Under an instrument's turntable, a fan must draw air mainly along the fins of two heat sinks, and this part, 1,000 a year, encloses the space it draws from. From the spindle's axis and the floor's top, the walls stand at x = -159 and 170, with 21 mm lips on the floor; the fan's 56 mm opening is in the right wall at y = 0, z = 36; the floor has M4 threads at x = -110 and 90, y = ±101, and air slots beyond y = ±109. The sinks, 40 mm wide and 232 mm long in y, rest at x = ±58 and turn with their fins' edges at z = 69.7, a motor pulley below reaches z = 65.2, a 6 mm cable rises aslant about 40 mm behind the axis from a clip glued under the part's top at y = 62, and the part, which bears only this clip and its own weight, is lowered over the spindle's 54 mm flange and the 8 mm stop pin below it, which reaches 34.5 mm from the axis.

The air has to enter at the fins' ends and leave at their middle. A hat of 1.52 mm 5052-H32 sheet, laser-cut and bent, does that with one top, two legs and two feet.

The top is 180 mm long, so (232 - 180)/2 = 26 mm of the fins stands free at each end, where air rises from the floor's slots. It returns through a 36 x 50 mm inlet under the middle of each sink. Only 4.5 mm lies between pulley and fins; the sheet sits in the middle, with 1.5 mm to each.

At 328 mm wide it leaves 0.5 mm to each wall, which keeps leakage small. The feet are shorter and end 3 mm from the walls' lips. They turn outward, where a driver reaches their screws from above, and end just before the slots. A 57 mm hole passes the spindle's flange, and a 12 mm wide notch beside it passes the cable and, while the part is lowered, the stop pin, which is turned to the back for this; both also let in some air that bypasses the fins. The notch reaches 52 mm behind the axis: at 46 mm the cable, slanting up from its clip, would press about 0.6 mm into the edge and chafe as the sinks turn. This leaves 5 mm of sheet before the clip, which begins at y = 57. Above the top the slanting cable would still stand about 2 mm in the way of the fins, whose inner edges pass 38 mm behind the axis, and the longer notch doesn't cure that. The cable's designer is therefore asked to run the cable level from the clip to y = 47 and bend it up there at a radius of 18 mm; it then clears the sheet by 1.5 mm and the fins by 1.2 mm, which is still to be tried over the sinks' full turn. The model below shows neither clip nor cable. The notch's edges are deburred on both faces, in case the cable still touches them.

The part in CadQuery (millimetres):

```python
"""Hood; the spindle's axis stands at x, y = TABLE_AT, and the floor's top lies at z = FLOOR."""

import math

import cadquery as cq

CLEAR = {3: 3.4, 4: 4.5}
SHEET = 1.52
BEND = 2 * SHEET  # outer radius of a bend


def grid(xs, ys):
    return [(x, y) for x in xs for y in ys]


FOOT_H = 12
BASE_T = 6.35
FLOOR = FOOT_H + BASE_T
WALL_X = (-189, 140)
DUCT_X, DUCT_FEET, DUCT_FOOT, DUCT_SCREW_X, DUCT_SCREW_IN = (WALL_X[0] + 0.5, WALL_X[1] - 0.5), (-165, 116), 18, (-140, 60), 11
HOOD_Z, HOOD_L, HOOD_HOLE, HOOD_NOTCH, HOOD_INLET = 85, 180, 57, (12, 52), (36, 50)
TABLE_AT = (-30, -262)
ROW_X = 58
SINKS = [(ROW_X, 0), (-ROW_X, 0)]
DUCT_SCREWS = grid(DUCT_SCREW_X, [TABLE_AT[1] + s * (HOOD_L / 2 + DUCT_SCREW_IN) for s in (-1, 1)])


def duct_foot(y):
    """The foot of an upright sheet whose face at y looks along +y; it ends short of the walls' lips."""
    cy, k = y + SHEET, math.sqrt(0.5)  # the bend's centre is at (cy, BEND)
    return (
        cq.Workplane("YZ", origin=(DUCT_FEET[0], 0, FLOOR))
        .moveTo(y + DUCT_FOOT, 0)
        .lineTo(cy, 0)
        .threePointArc((cy - BEND * k, BEND - BEND * k), (y - SHEET, BEND))
        .lineTo(y, BEND)
        .threePointArc((cy - SHEET * k, BEND - SHEET * k), (cy, SHEET))
        .lineTo(y + DUCT_FOOT, SHEET)
        .close()
        .extrude(DUCT_FEET[1] - DUCT_FEET[0])
    )


x0, x1 = DUCT_X
wall_z = FLOOR + BEND
middle = ((x0 + x1) / 2, TABLE_AT[1], wall_z)

# top sheet and side walls
inside = (
    cq.Workplane("XY", origin=middle)
    .box(x1 - x0, HOOD_L - 2 * SHEET, HOOD_Z - wall_z, centered=(True, True, False))
    .edges("|X and >Z")
    .fillet(SHEET)
)
hood = (
    cq.Workplane("XY", origin=middle)
    .box(x1 - x0, HOOD_L, HOOD_Z + SHEET - wall_z, centered=(True, True, False))
    .edges("|X and >Z")
    .fillet(BEND)
    .cut(inside)
)

# openings in the top; the notch's edges are deburred on both faces, for the cable that rises through it
top = cq.Workplane("XY", origin=(*TABLE_AT, HOOD_Z))
hole = top.circle(HOOD_HOLE / 2).extrude(SHEET)
notch = (
    cq.Workplane("XY", origin=(TABLE_AT[0], TABLE_AT[1] + HOOD_NOTCH[1] / 2, HOOD_Z))
    .rect(*HOOD_NOTCH)
    .extrude(SHEET)
    .edges("|Z")
    .fillet(4)
)
inlets = (
    cq.Workplane("XY", origin=(*TABLE_AT, HOOD_Z))
    .pushPoints(SINKS)
    .rect(*HOOD_INLET)
    .extrude(SHEET)
    .edges("|Z")
    .fillet(4)
)
hood = hood.cut(hole).cut(notch).cut(inlets)

# feet and their screw holes
foot = duct_foot(TABLE_AT[1] + HOOD_L / 2)
hood = hood.union(foot).union(foot.mirror("XZ", (0, TABLE_AT[1], 0)))
screws = (
    cq.Workplane("XY", origin=(0, 0, FLOOR))
    .pushPoints(DUCT_SCREWS)
    .circle(CLEAR[4] / 2)
    .extrude(SHEET)
)

result = hood.cut(screws)
```
